- The turning disc of a power-off brake that must hold at least 0.8 N m.
- It is squeezed with 140 N between two flat nickel-plated plates. One has a 28 mm bore, the other is nearly closed.
- It drives a hub with a square section, 15.95 mm across flats with corners of about 2 mm radius, and must slide along it by 0.2 mm. Free play at the shaft counts.
- The hub starts 1 mm from the closed plate's face, on the disc's side, and is 13 mm long.
- Three fixed posts stand round it; their inner sides are 18.25 mm from the axis.
- It turns freely at up to 1,500 rpm when released; 20,000 are needed a year.

Torque needs radius, and the posts limit it: at 35.5 mm across, the disc clears them by 0.5 mm. Only a band on each face rubs, from 29.5 mm outward, so the mean radius is 16.25 mm. A phenolic lining has friction of at least 0.25 on nickel: 2 × 0.25 × 140 × 0.01625 = 1.1 N m. The pressure on the 306 mm² band is 0.46 MPa.

The disc is pressed hot in a shut mould. The middle is sunk by 1 mm on one face and 0.3 mm on the other, so only the bands have to be faced, to 4.4 mm thick.

The lining is weak in the square, so I make that longer than the disc. A 26 mm boss, 3 mm long, stands in the open plate's bore, and the square bears over about 6 mm. It is broached to 16 mm, which leaves 0.05 mm on the hub as drawn, about 0.4° of play. Its corners have 1 mm radius, so the hub touches on its flats only.

The part in CadQuery (millimetres):

```python
"""Friction disc. z = 0 is the open plate's face, with the boss below it; the closed plate's face is at z = 4.4."""

from math import radians, tan
import cadquery as cq

DRAFT = 1.5
STOCK = 0.4
LINER_DRAFT = 0.5
END_CHAMFER = 0.5
DISC_D, DISC_T, BAND_BORE, DISC_RELIEF, DISC_SINK, DISC_BOSS_D, DISC_BOSS_L = 35.5, 4.4, 29.5, 0.3, 1, 26, 3
HUB_AF = 16
SQUARE_R = 1
BROACH_STOCK = 0.2
CAP_DRAFT = 1


def lean(length, angle):
    return length * tan(radians(angle))


def rounded_square(side):
    return cq.Sketch().rect(side, side).vertices().fillet(SQUARE_R)


def disc_core():
    """The cored square, which leaves stock for the broach."""
    return (
        cq.Workplane("XY", origin=(0, 0, -DISC_BOSS_L))
        .placeSketch(rounded_square(HUB_AF - 2 * BROACH_STOCK))
        .extrude(DISC_BOSS_L + DISC_T - DISC_SINK, taper=LINER_DRAFT)
    )


def friction_disc_blank():
    """As pressed, with stock on the two rubbing bands; the middle is sunk so that only they bear, and a boss lengthens the square."""
    r, band, boss, web = DISC_D / 2, BAND_BORE / 2, DISC_BOSS_D / 2, DISC_T - DISC_SINK
    blank = (
        cq.Workplane("XZ")
        .polyline([(0, -DISC_BOSS_L), (boss - lean(DISC_BOSS_L, DRAFT), -DISC_BOSS_L), (boss, DISC_RELIEF),
                   (band - DISC_RELIEF, DISC_RELIEF), (band + STOCK, -STOCK), (r, -STOCK),
                   (r - lean(DISC_T + 2 * STOCK, CAP_DRAFT), DISC_T + STOCK), (band + STOCK, DISC_T + STOCK),
                   (band - DISC_SINK, web), (0, web)])
        .close()
        .revolve(360, (0, 0, 0), (0, 1, 0))
    )
    # the roots of the boss and of the sunk middle
    blank = (
        blank.edges("%CIRCLE")
        .filter(lambda e: boss - 0.01 < e.radius() < band - DISC_RELIEF - 0.01)
        .fillet(END_CHAMFER)
    )
    # the square's mouth in the sunk face
    mouth = cq.selectors.BoxSelector(
        (-HUB_AF / 2, -HUB_AF / 2, web - 0.1), (HUB_AF / 2, HUB_AF / 2, web + 0.1), boundingbox=True
    )
    return blank.cut(disc_core()).edges(mouth).chamfer(END_CHAMFER + BROACH_STOCK)


disc = friction_disc_blank()
for face, way in ((0, -1), (DISC_T, 1)):
    disc = disc.cut(
        cq.Workplane("XY", origin=(0, 0, face))
        .circle(DISC_D)
        .circle((DISC_BOSS_D + BAND_BORE) / 4)
        .extrude(way * DISC_T)
    )
disc = disc.cut(
    cq.Workplane("XY", origin=(0, 0, -DISC_T))
    .placeSketch(rounded_square(HUB_AF))
    .extrude(2 * DISC_T)
)

result = disc
```
